- Closes a gear case at a robot's elbow and carries the forearm's reducer. Datum: the forearm's axis on the case's front face; forward positive, y sideways, z up.
- Case rim: radius 80 round the axis, 55 round a pinion at (49, -68).
- Its M6 threads: four at radius 66, at 15, 75, 135 and 225 degrees from y; three at radius 47.5 round the pinion, at -124, -54 and 16. Dowels, 6 mm, at (94, -83) and (-64, 17).
- Reducer: flange 147 mm, seat at 16 mm, twelve M5 on 132. Its 115 mm body reaches back into the case, which centres it.
- The turning output flange starts at 40.5 mm.
- A cable cover beside the case ends at 18 mm, up to y -124; leave no ledge.
- Tilting moment 800 N m; torque 180 N m. Grease inside, coolant outside; grease is refilled here.
- 400 a year.

The part is a lid and a bearing seat in one, with an irregular outline. I cast it in A356 with the bore cored, and mill it from both faces. Its joint with the case and the reducer's seat get liquid gasket, which keeps the grease in and the coolant out.

The case already centres the reducer. A second tight bore would fight it, so mine is 116 mm and clears the 115 mm body. Two dowels place the housing; one stands in a slot that points at the other, so small errors in their spacing don't jam it.

Four of the seven M6 screws lie under the reducer's flange. Their heads are sunk 7 mm into the 16 mm plate, which leaves 9 mm under them. Shared by all seven, 800 N m pulls the worst one with an estimated 4 kN, less than half its preload.

A ring round the flange ends at 38 mm, 2.5 mm short of the turning part, and carries a zero notch. A wing carries on the cable cover's profile, and the lobe over the pinion has the grease filler.

CAD program (CadQuery, mm):

```python
"""J4 housing. The origin lies on the elbow's axis, J3: 160 behind the brief's datum and 195 below it."""

import math
import cadquery as cq

STOCK = 2.5  # machining stock on the castings
RUN_OUT = 3  # pitches of drilled hole under a thread
GAUGE = 4  # the blade or pin that fits both halves of a zero mark


def polar(r, angle, centre=(0, 0)):
    return centre[0] + r * math.cos(math.radians(angle)), centre[1] + r * math.sin(math.radians(angle))


OFFSET = 195  # J3 to the J4 axis
SEAM = 200  # J3 to the forearm's seam

# strain wave reducer, sealed, size 32 with hollow shaft
WAVE_OD, WAVE_BACK = 147, 115
WAVE_PCD, WAVE_SCREWS = 132, 12

HEAD_X = 160  # the joint to the J4 gear case
J4_AXIS = (0, OFFSET)
J4_MOTOR_TURN = -54
J4_CENTRES = 1.5 * (48 + 64) / 2  # module and teeth of the J4 pinion and wheel
J4_MOTOR_AT = polar(J4_CENTRES, J4_MOTOR_TURN, J4_AXIS)
HEAD_R, LOBE_R = 80, 55
BOX_RIM = -74
COVER_FRONT = 178  # the cable cover's front end
J4_SEAT, J4_RING = 176, (86, SEAM - 2)
HEAD_INNER = [polar(66, a, J4_AXIS) for a in (15, 75, 135, 225)]  # under the reducer's flange
HEAD_OUTER = [polar(47.5, J4_MOTOR_TURN + a, J4_MOTOR_AT) for a in (-70, 0, 70)]
HEAD_DOWELS = [polar(47.5, J4_MOTOR_TURN + 35, J4_MOTOR_AT), polar(66, 165, J4_AXIS)]
DOWEL_D, DOWEL_DEPTH = 6, 9
DOWEL_SLOT = 7.5  # the second dowel stands in a slot of this length, which points at the first
WING_X = (COVER_FRONT + 1, SEAM - 4)
WING = ([(-40, 140), (-80, 149), (-124, 178), (-103, 275), (-80, 287), (-30, 290)], [(-40, 146), (-76, 158), (-110, 186), (-76, 279), (-62, 287), (-30, 288)])
J4_ROOM_D = WAVE_OD + 2
J4_BORE_D = WAVE_BACK + 1  # it clears the reducer, which the elbow housing alone centres
J4_FILLER = polar(22, J4_MOTOR_TURN, J4_MOTOR_AT)


def across(x, centre=(0, 0)):
    """A workplane square to X; its coordinates are Y and Z."""
    return cq.Workplane("YZ", origin=(x, *centre))


def wing_section(points):
    return cq.Sketch().polygon([*points, points[0]]).vertices().fillet(4)


def drilled(d, depth, core, end):
    """A tapped or reamed hole with the drilled core below it, down from the origin."""
    r, c = d / 2, core / 2
    profile = [(0, 0), (r, 0), (r, -depth), (c, -depth), (c, -end), (0, -end - c * math.tan(math.radians(20)))]
    return cq.Workplane("XZ").polyline(profile).close().revolve(360, (0, 0, 0), (0, 1, 0)).val()


# The casting: head, ring and wing
back = HEAD_X - STOCK
head_r, lobe_r = HEAD_R + 1, LOBE_R + 1
side = math.degrees(math.acos((head_r - lobe_r) / J4_CENTRES))
head = (
    across(back)
    .moveTo(*polar(head_r, J4_MOTOR_TURN + side, J4_AXIS))
    .threePointArc(polar(head_r, J4_MOTOR_TURN + 180, J4_AXIS), polar(head_r, J4_MOTOR_TURN - side, J4_AXIS))
    .lineTo(*polar(lobe_r, J4_MOTOR_TURN - side, J4_MOTOR_AT))
    .threePointArc(polar(lobe_r, J4_MOTOR_TURN, J4_MOTOR_AT), polar(lobe_r, J4_MOTOR_TURN + side, J4_MOTOR_AT))
    .close()
    .extrude(J4_SEAT - back, taper=2)
)
ring = across(back, J4_AXIS).circle(J4_RING[0] + 1).extrude(J4_RING[1] - back, taper=1.5)
wing = (
    across(WING_X[0])
    .placeSketch(
        wing_section(WING[0]),
        wing_section(WING[1]).moved(cq.Location(cq.Vector(0, 0, WING_X[1] - WING_X[0]))),
    )
    .loft(ruled=True)
)
box_room = cq.Workplane("XY", origin=(back, -130, 100)).box(WING_X[0] - back, BOX_RIM + 0.5 + 130, 200, centered=False)
housing = head.union(ring).union(wing).cut(box_room)

# The joint face, and the reducer's room and bore
housing = (
    housing.cut(across(HEAD_X, J4_AXIS).circle(200).extrude(-2 * STOCK))
    .cut(across(J4_SEAT, J4_AXIS).circle(J4_ROOM_D / 2).extrude(J4_RING[1] - J4_SEAT))
    .cut(across(HEAD_X, J4_AXIS).circle(J4_BORE_D / 2).extrude(J4_SEAT - HEAD_X))
)

# M5 threads for the reducer
thread = drilled(5, 11, 4.2, 11 + RUN_OUT * 0.8)
threads = (
    across(J4_SEAT, J4_AXIS)
    .polarArray(WAVE_PCD / 2, 0, 360, WAVE_SCREWS)
    .eachpoint(lambda loc: thread.moved(loc), True)
)
housing = housing.cut(threads)

# M6 screws to the gear case, and the oil filler
housing = (
    housing.copyWorkplane(across(J4_SEAT))
    .pushPoints(HEAD_INNER + HEAD_OUTER)
    .cboreHole(6.6, 11, 7)
    .copyWorkplane(across(J4_SEAT))
    .pushPoints([J4_FILLER])
    .cboreHole(10, 16, 2)
)

# Dowel hole and dowel slot
dowel = drilled(DOWEL_D, DOWEL_DEPTH, DOWEL_D - 0.2, DOWEL_DEPTH + 1)
dowel_hole = cq.Workplane("ZY", origin=(HEAD_X, *HEAD_DOWELS[0])).eachpoint(lambda loc: dowel.moved(loc), True)
(y0, z0), (y1, z1) = HEAD_DOWELS
dowel_slot = (
    across(HEAD_X, HEAD_DOWELS[1])
    .slot2D(DOWEL_SLOT, DOWEL_D, math.degrees(math.atan2(z1 - z0, y1 - y0)))
    .extrude(DOWEL_DEPTH)
)
housing = housing.cut(dowel_hole).cut(dowel_slot)

# Half of the zero mark
r0, r1 = J4_ROOM_D / 2 - 2, J4_RING[0] + 1
mark = across(J4_RING[1] - 1.5, (-(r0 + r1) / 2, OFFSET)).slot2D(r1 - r0 + GAUGE, GAUGE).extrude(1.5 + 1)

result = housing.cut(mark)
```
